Design the upper half of the motor unit at the end of each arm. Datum: the rotor's axis where it crosses the arm's axis; x outward, heights up.

- Lower half: meets this one at height 0. M3 screws at x −89 and −64, 18.6 to each side. Two spigots, 6.2 across and 1.2 high, at (18, 24) and (−18, −24).
- Arm: 30 mm round, held from x −96 to −54. Three leads, up to 3.4 mm thick, run out of its bore to the controller.
- Motor: 71 mm across, flat face at height 11, with a 24 mm spigot reaching 1.5 below it. M3 screws from beneath at (±18, ±24).
- Motor plug: 22 × 8 mm, long side across the arm, passes down at x −19.6 to the controller, whose top is at −1. It floats in a rubber grommet, whose lip of 23.6 × 9.6 mm reaches 1 mm below the motor's face.

The rotor lifts 117 N and reacts with 3.3 N·m. Rain, dust and vibration; 4,000 a year.

The housing joins the arm to the motor and roofs the controller. Die-cast A380 gives thin walls, stiffness and screw seats that do not creep, and 4,000 a year pay for the die.

Walls are 2.2 mm, with 4 degrees of draft on the body. The clamp's half bore has a 34.5 mm outside diameter, stiffened by three raised rings. From x −42 to the mouth the joint face is set back 0.3 mm, so the four clamp screws squeeze the arm before metal meets metal.

The motor's screws run through 9 mm bosses that reach from the joint face to the deck. Their tension passes through metal alone and does not bend the deck. Seats of 6.3 mm round two of them fit the lower half's spigots and align the halves.

The deck has a 24.2 mm hole for the motor's spigot and a slot of 24.2 × 10.2 mm for the plug and its grommet. The neck sweeps up from clamp to motor, which deepens the section where the lift bends it.

The model, in build123d:

```python
"""Pod housing."""

import math
from functools import cache
from build123d import *

M3_CLEAR = 3.4
TUBE_D = 25
DRAFT = 1
CLAMP_MOUTH, CLAMP_END, CLAMP_BORE, CLAMP_D = -96, -54, 30, 34.5  # 30 mm pod clamp
CLAMP_SCREWS = [(x, s * 18.6) for x in (-89, -64) for s in (-1, 1)]
CLAMP_RINGS = (-94, -78, -70)
POD_SCREWS = [(a * 18, b * 24) for a in (-1, 1) for b in (-1, 1)]
POD_PLAN = [(-58, 13), (-30, 22.5), (24, 22.5), (33, 13)]
POD_WALL = 2.2
POD_DECK = 11
POD_BOSS = 9
CLAMP_BOSS = 7
POD_BOSS_TOP = 7
POD_FAIRING = [(-46, 17.3), (-41, 17.7), (-37.5, 18.4), (-34, 19.3), (-29, 19.6)]  # the neck's sweep up to the motor: place and radius
CLAMP_GAP, CLAMP_GAP_END, POD_DOWEL = 0.3, -42, (6.2, 1.2)  # the halves are located by spigots round two of their screws
PHASE_AT = -19.6
PHASE_PITCH = 7
PHASE_PLUG = 8
MOTOR_D = 71
SPIGOT_D = 24


def inset(points, by):
    """The polygon with each side moved inward, all alike or each by its own amount."""
    by = by if isinstance(by, list) else [by] * len(points)
    sides = []
    for a, b, d in zip(points, [*points[1:], points[0]], by):
        n = Vector(a[1] - b[1], b[0] - a[0]).normalized()
        sides.append((n.X, n.Y, n.X * a[0] + n.Y * a[1] + d))
    return [((c * e - b * f) / (a * e - b * d), (a * f - c * d) / (a * e - b * d)) for (a, b, c), (d, e, f) in zip([sides[-1], *sides], sides)]


def contour(points, z=0, blend=0):
    """A level face through the points, its corners blended over that length."""
    p = [Vector(x, y, z) for x, y in points]
    if not blend:
        return Face(Wire.make_polygon(p))
    ends = [(b + (a - b).normalized() * blend, b, b + (c - b).normalized() * blend) for a, b, c in zip([p[-1], *p], p, [*p[1:], p[0]])]
    return Face(Wire([e for bend, after in zip(ends, [*ends[1:], ends[0]]) for e in (Edge.make_bezier(*bend), Edge.make_line(bend[2], after[0]))]))


def drafted(points, low, high, draft=DRAFT, blend=0):
    """A prism from low to high that narrows toward high."""
    return Solid.make_loft([contour(points, low, blend).outer_wire(), contour(inset(points, abs(high - low) * math.tan(math.radians(draft))), high, blend).outer_wire()], ruled=True)


def oblong(x0, x1, y0, y1):
    return [(x0, y0), (x1, y0), (x1, y1), (x0, y1)]


def peg(d, low, high, draft=DRAFT):
    """A round boss or core pin, d across at low and narrower at high."""
    way = math.copysign(1, high - low)
    return Solid.make_cone(d / 2, d / 2 - abs(high - low) * math.tan(math.radians(draft)), abs(high - low), Plane((0, 0, low), z_dir=(0, 0, way)))


def turned(profile, axis=Axis.Z, angle=360):
    """A solid of revolution from (radius, height) points about Z, or (length, radius) points about X."""
    points = [(a, 0, b) if axis == Axis.Z else (a, b, 0) for a, b in profile]
    return Solid.revolve(Face(Wire.make_polygon(points)), angle, axis)


POD_OUTLINE = [*((x, -y) for x, y in POD_PLAN), *reversed(POD_PLAN)]


def pod_room(high):
    """The inside of a pod half on +z: the clamp's bore, the lead's channel and the controller's room."""
    with BuildPart() as p:
        add(drafted(inset(POD_OUTLINE, POD_WALL), -1, high - POD_WALL, 4, blend=4))
        with Locations(POD_SCREWS):
            add(peg(POD_BOSS - 0.3, high, -1, 2), mode=Mode.SUBTRACT)
        add(turned([(CLAMP_MOUTH - 1, 0), (CLAMP_END + 12, 0), (CLAMP_END + 11, TUBE_D / 2 - 3), (CLAMP_END + 0.4, TUBE_D / 2 - 0.5), (CLAMP_END, CLAMP_BORE / 2),
                    (CLAMP_MOUTH + 0.6, CLAMP_BORE / 2), (CLAMP_MOUTH - 1, CLAMP_BORE / 2 + 0.9)], Axis.X))
    return p.part


def pod_half(high, long_boss, short_boss, neck=None):
    """What housing and cover have in common, built on +z from their joint face."""
    r = CLAMP_D / 2
    with BuildPart() as p:
        add(drafted(POD_OUTLINE, 0, high, 4, blend=5))
        chamfer(p.edges().group_by(Axis.Z)[-1], 1.2)
        rings = [q for x in CLAMP_RINGS for q in ((x - 1.4, r), (x - 0.7, r + 0.9), (x + 0.7, r + 0.9), (x + 1.4, r))]
        add(turned([(CLAMP_MOUTH, 0), (CLAMP_MOUTH, r), *rings, (CLAMP_END + 1.5, r), (CLAMP_END + 17, high - 1.5), (CLAMP_END + 17, 0)], Axis.X))
        if neck:
            add(neck)
        with Locations(POD_SCREWS):
            add(peg(POD_BOSS, 0, long_boss, 2))
        with Locations(CLAMP_SCREWS):
            add(peg(CLAMP_BOSS, 0, short_boss, 2))
        add(drafted(oblong(CLAMP_MOUTH + 0.05, 60, -40, 40), 0, 30, 1.2), mode=Mode.INTERSECT)
        add(pod_room(high), mode=Mode.SUBTRACT)
        with Locations(POD_SCREWS):
            add(peg(M3_CLEAR + 0.4, high, 0), mode=Mode.SUBTRACT)
    return p.part


def phase_slot(width):
    with BuildSketch() as s:
        with Locations((PHASE_AT, 0)):
            SlotCenterToCenter(2 * PHASE_PITCH, width, rotation=90)
    return s.sketch


def fairing(wall):
    """The housing's neck where it sweeps up to the motor, or the room a wall inside it."""
    (start, r), rim = (CLAMP_END + 1.5 + wall, CLAMP_D / 2 - wall), MOTOR_D / 2 + 0.3 + wall
    with BuildPart() as p:
        with BuildSketch():
            with BuildLine():
                sweep_up = Spline((start, r), *((x, radius - wall) for x, radius in POD_FAIRING), tangents=((1, 0), (1, 0)))
                Polyline(sweep_up @ 1, (POD_FAIRING[-1][0] + 1, 0), (start - wall / 2, 0), sweep_up @ 0)
            make_face()
        revolve(axis=Axis.X)
        add(turned([(0, POD_DECK - wall), (rim, POD_DECK - wall), (rim + 0.6, POD_DECK - wall + 12), (0, POD_DECK - wall + 12)]), mode=Mode.SUBTRACT)
    return p.part


def dowel_seats():
    return [peg(POD_DOWEL[0] + 0.1, 0, POD_DOWEL[1] + 0.3, 5).moved(Pos(x, y)) for x, y in POD_SCREWS if x * y > 0]


@cache
def make_pod_housing():
    with BuildPart() as p:
        add(pod_half(POD_DECK, POD_DECK, POD_BOSS_TOP, fairing(0)))
        add([fairing(POD_WALL), *dowel_seats()], mode=Mode.SUBTRACT)
        with Locations((CLAMP_GAP_END, 0, 0)):  # the gap that lets the clamp squeeze
            Box(60, 60, 2 * CLAMP_GAP, align=(Align.MAX, Align.CENTER, Align.CENTER), mode=Mode.SUBTRACT)
        with Locations(CLAMP_SCREWS):
            add(peg(M3_CLEAR + 0.3, POD_BOSS_TOP, 0), mode=Mode.SUBTRACT)
            with Locations((0, 0, POD_BOSS_TOP)):
                add(peg(6.6, 12, 0, 1.5), mode=Mode.SUBTRACT)
        Cylinder(SPIGOT_D / 2 + 0.1, 40, mode=Mode.SUBTRACT)
        extrude(phase_slot(PHASE_PLUG + 2.2), POD_DECK, mode=Mode.SUBTRACT)
    return p.part


result = make_pod_housing()
```
